Heat from a motor controller's transistors has to cross a 0.5 mm gap between the underside of the circuit board and a flat aluminium plate 70 mm in diameter. Three metal washers, 7 mm across, set that gap at 30 mm from the centre, at 60°, 180° and 300°. A 12 mm solenoid stands through at 23 mm and 120°, and a 30 mm encoder ring turns in the middle. Plugs have pins under the board beyond x = 20 mm, within 16 mm of the centre line. The part must insulate, and come away when the board is changed. Each arm has three such boards, so 12,000 are needed a year.

The washers set the gap, so the filler has to be soft enough not to hold the board up. I use a 0.6 mm sheet of soft silicone gap filler, squeezed by a sixth to 0.5, which touches both faces and insulates. It must be a ceramic-filled grade of about 3 W/m K: plain silicone rubber has about 0.2, and the same heat would then need fifteen times the temperature drop to cross it.

The outline follows the plate's 70 mm. A 33 mm hole clears the encoder ring, and a notch from x = 20, 32 mm wide, clears the plug pins.

Round each washer is a slot 8 mm wide, 0.5 mm clear a side, and round the solenoid a gap of 14 mm. All of these run out to the edge. The solenoid's gap also opens the ring, so the pad can be laid round it from the side. A steel-rule die cuts the shape in one stroke, and open slots leave no small slugs stuck in it.

The part in build123d (millimetres):

```python
"""Small thermal pad."""

import math
from build123d import *

STAR_T = 2
SHIM_T = 1  # under the brake spring; the slip test picks it between 0.1 and 2
BRAKE_WASHER_T = 1
PLATE_T, PAD_T, BOARD_T, GUARD_T = 3, 0.6, 1.6, 1.5  # heat sink plate, thermal pad, board, guard plate
WASHER_D, WASHER_T = 7, 0.5  # soldered under the board: it is clamped on these, and they set the squeeze of the pad
HEAD_T = 0.9
HEAD_GAP = 0.5
REAR_FLANGE = (0.75, 0.8)
BOARD_STANDOFF = 12  # from the board to the guard plate
PIN_CLEAR = 1


class Module:
    """Sizes of a joint module. Its origin is where joint and port axes cross; the lid is at +z, the port at +x."""

    def __init__(self):
        self.SEAT = self.GEAR_FACE + self.GEAR_LENGTH  # the gear unit's seat in the housing
        self.GEAR_THREAD = self.GEAR_SCREW_L - self.GEAR_RING + 2.5
        self.FLOOR = self.SEAT + 0.5 + self.WALL  # the motor's side of the bulkhead
        self.STACK_0 = self.FLOOR + 1 + self.WINDING
        self.STACK_1 = self.STACK_0 + self.STACK
        self.WINDING_R = self.STATOR_D / 2 - self.STATOR_RIM
        self.ROTOR_0, self.ROTOR_1 = self.STACK_0 - 2, self.STACK_1 + 2
        self.STAR = self.STACK_1 + self.WINDING + 1.5
        self.CLIP = self.STAR + STAR_T + BRAKE_WASHER_T
        self.SPRING_ROOM, self.FLATS_0 = self.STAR - BRAKE_WASHER_T - self.STACK_1 - SHIM_T, self.STAR - 2 * BRAKE_WASHER_T
        self.PLATE = self.STAR + STAR_T + 4.5
        self.BOARD = self.PLATE + PLATE_T + WASHER_T
        self.SHAFT_END = self.BOARD - HEAD_T - HEAD_GAP
        self.OUTPUT_RING = self.BOARD + BOARD_T + HEAD_T + HEAD_GAP
        self.GUARD = self.BOARD + BOARD_T + BOARD_STANDOFF
        self.FRONT_Z = self.GEAR_FACE - self.FRONT[2]  # the output's side of each shaft bearing
        self.MIDDLE_Z = self.SEAT - self.MIDDLE[2]
        self.REAR_Z = self.GUARD + GUARD_T + REAR_FLANGE[1] - self.REAR[2]
        self.TUBE_0, self.TUBE_1 = self.FRONT_Z - 6, self.GUARD + 4
        self.RING_SEAT = self.TUBE_D - 1
        self.NOSE_L = self.PLATE + PLATE_T - self.STAR - STAR_T - PIN_CLEAR


class Small(Module):
    NAME = "Small"
    R, PORT_R, BLEND = 38.5, 37.7, 8
    MOUTH, PORT = -49.7, 42.7
    RIM, TOP, TOP_TILT, BEAD = 29.7, 56, 4, 3
    BAND_T, BAND_W, WEAR_W = 1, 8, 1.8
    BAND_STRETCH = 0.5
    POSTS, POST_R, POST_W = (60, 180, 300), 30, 7
    LID_STANDOFFS, LID_RIBS = (20, 15, 20), (42, 80, 110, 140)
    WALL, PORT_BORE, WINDOW = 2.5, 31.5, (26, -5, 27)
    GEAR_R, GEAR_FACE, GEAR_LENGTH, GEAR_RING = 35, -44, 23.5, 14  # size 14 hat-type unit
    TEETH_R, TEETH_W, SPLINE_R, RACE_R = 17.5, 7, 25, 27
    GEAR_SCREW, GEAR_SCREWS, GEAR_SCREW_R, GEAR_SCREW_L = 3, 9, 31.5, 20
    FLANGE_SCREWS, FLANGE_SCREW_R, FLANGE_SCREW_L, FLANGE_T, HUB_R = 8, 21.5, 10, 4.5, 15
    SEAL_R, SEAL_Z = 31, -47.5
    FRONT, MIDDLE, REAR = (15, 24, 5), (17, 26, 5), (10, 15, 4)  # shaft bearings 6802 and 6803, the cable tube's F6700
    SHAFT_BORE, CAM_D, STAR_D, RING_D = 13, 16.5, 18, 16
    CLIP_SIZE, CLIP_FORM = (17, 1.2), (2.4, 3.9, 3.6)
    BRAKE_SPRING, BEARING_SPRING = (18.6, 24.5, 0.3, 6.5, 45), (20, 23.5, 0.25, 2, 18)
    STATOR_D, STATOR_RIM, GAP_D, ROTOR_D, STACK, WINDING = 50, 1.6, 35, 26, 14, 4
    TUBE_D, TUBE_BORE, RING_R, HEAD_R = 12, 8, 15, 11.5
    PIN_R, PIN_ANGLE, STAR_HUB_R, SHIM_D = 23, 120, 12.5, 25
    SPOKES, SPOKE_R, SPOKE_W, SPOKE_FILLET = 4, 25, (5, 2.8), 5
    SOLENOID_D, SOLENOID_THREAD, SOLENOID_NUT, PIN_D = 12, 8, 10, 4
    PLATE_R, PLUG_NOTCH, BOARD_EDGE = 35, (20, 32), 29.5
    TIE_Y, TIE_R, TIE_H, BUNDLE_R = -8, 12, 13, 1.5
    LOOP_R, LOOP_DROP = 24, 0


SMALL = Small()
THREAD = {2.5: (0.45, 2.05, 2.7), 3: (0.5, 2.5, 3.4), 4: (0.7, 3.3, 4.5), 5: (0.8, 4.2, 5.5), 6: (1, 5, 6.6), 8: (1.25, 6.8, 9), 10: (1.5, 8.5, 11)}


def polar(r, degrees):
    return r * math.cos(math.radians(degrees)), r * math.sin(math.radians(degrees))


def plate_outline(j, pad=False):
    """The heat sink plate, or the pad on it, with the notch under the board's plugs."""
    floor, width = j.PLUG_NOTCH
    with BuildSketch() as blank:
        Circle(j.PLATE_R)
        with Locations((floor, 0)):
            Rectangle(j.R, width, align=(Align.MIN, Align.CENTER), mode=Mode.SUBTRACT)
        fillet(blank.vertices(), 2)
        Circle(j.RING_R + 1.5, mode=Mode.SUBTRACT)
        for angle in j.POSTS:
            with Locations(polar(j.POST_R + 5 * pad, angle)):
                if pad:
                    SlotCenterToCenter(10, WASHER_D + 1, rotation=angle, mode=Mode.SUBTRACT)
                else:
                    Circle(THREAD[3][2] / 2, mode=Mode.SUBTRACT)
        with Locations(polar(j.PIN_R, j.PIN_ANGLE)):
            if pad:
                Rectangle(j.R, j.SOLENOID_D + 2, rotation=j.PIN_ANGLE, mode=Mode.SUBTRACT)
            else:
                Circle(j.SOLENOID_THREAD / 2, mode=Mode.SUBTRACT)
    return blank.sketch


sketch = plate_outline(SMALL, pad=True)
thickness = PAD_T

with BuildPart() as piece:
    extrude(sketch, thickness)

result = piece.part
```
